When a centrifuge rotor is off its motor, users load it on the bench, and it needs something to stand on. Heights are from the rotor hub's lower end.

- Hub: flat end about 31 mm across, with a tapered bore 25 mm wide at the mouth, narrowing 1 mm per 2.5 mm over 25 mm.
- Tube holders hang to 30 mm below the datum, and come within 57 mm of the axis. They must clear the bench and have room to swing a little inward.
- The bare rotor weighs 1.5 kg. Four loaded carriers of 0.48 kg hang 92 mm from the axis, and may be added in any order without the rotor tipping.
- The rotor lifts on and off by hand, and its bore must not be scratched.
- The stand is wiped with 70% ethanol.
- One goes with each rotor: 1,000 a year.

Tipping sets the sizes. With only two neighbouring carriers hung, the centre of mass of rotor and stand lies 23 mm off the axis (2 × 0.48 × 92 × 0.71 / 2.76 kg). A 62 mm cylinder with a 1.5 mm rounded edge has a flat foot of 29.5 mm radius, so it stands with about 6 mm in hand, even when the rotor leans within its play.

The hub's end reaches only 15 mm from the axis and would tip off a flat top. A conical spigot, 24 mm high and 24.7 mm across at its root, holds it upright. It follows the bore's taper with 0.3 mm of play, so the hub rests on its end face and never wedges.

A height of 82 mm keeps the holders 52 mm above the bench. Cast nylon is kind to the steel bore and weighs about 0.3 kg here. The stand is round throughout, so it is turned from bar, spigot and top face in one setting.

The model, in build123d:

```python
"""Stand. Its foot is z = 0; the hub's lower end, the brief's datum, rests at z = STAND_H."""

from build123d import *

TAPER_D = 25
TAPER = 1 / 2.5
PLAY = 0.3
STAND_D, STAND_H, STAND_R = 62, 82, 1.5
SPIGOT_H = 24  # a cone like the motor shaft's, loose in the hub's seat
SPIGOT_D = TAPER_D - PLAY
SPIGOT_TOP_D = SPIGOT_D - TAPER * SPIGOT_H
UPRIGHT = (Align.CENTER, Align.CENTER, Align.MIN)


def level_edges(part, z):
    return part.edges().filter_by(lambda e: abs(e.center().Z - z) < 0.01)


with BuildPart() as stand:
    Cylinder(STAND_D / 2, STAND_H, align=UPRIGHT)
    with Locations((0, 0, STAND_H)):
        Cone(SPIGOT_D / 2, SPIGOT_TOP_D / 2, SPIGOT_H, align=UPRIGHT)
    root = level_edges(stand, STAND_H).sort_by(SortBy.RADIUS)[:1]
    fillet(stand.edges().filter_by(GeomType.CIRCLE) - root, STAND_R)

result = stand.part
```
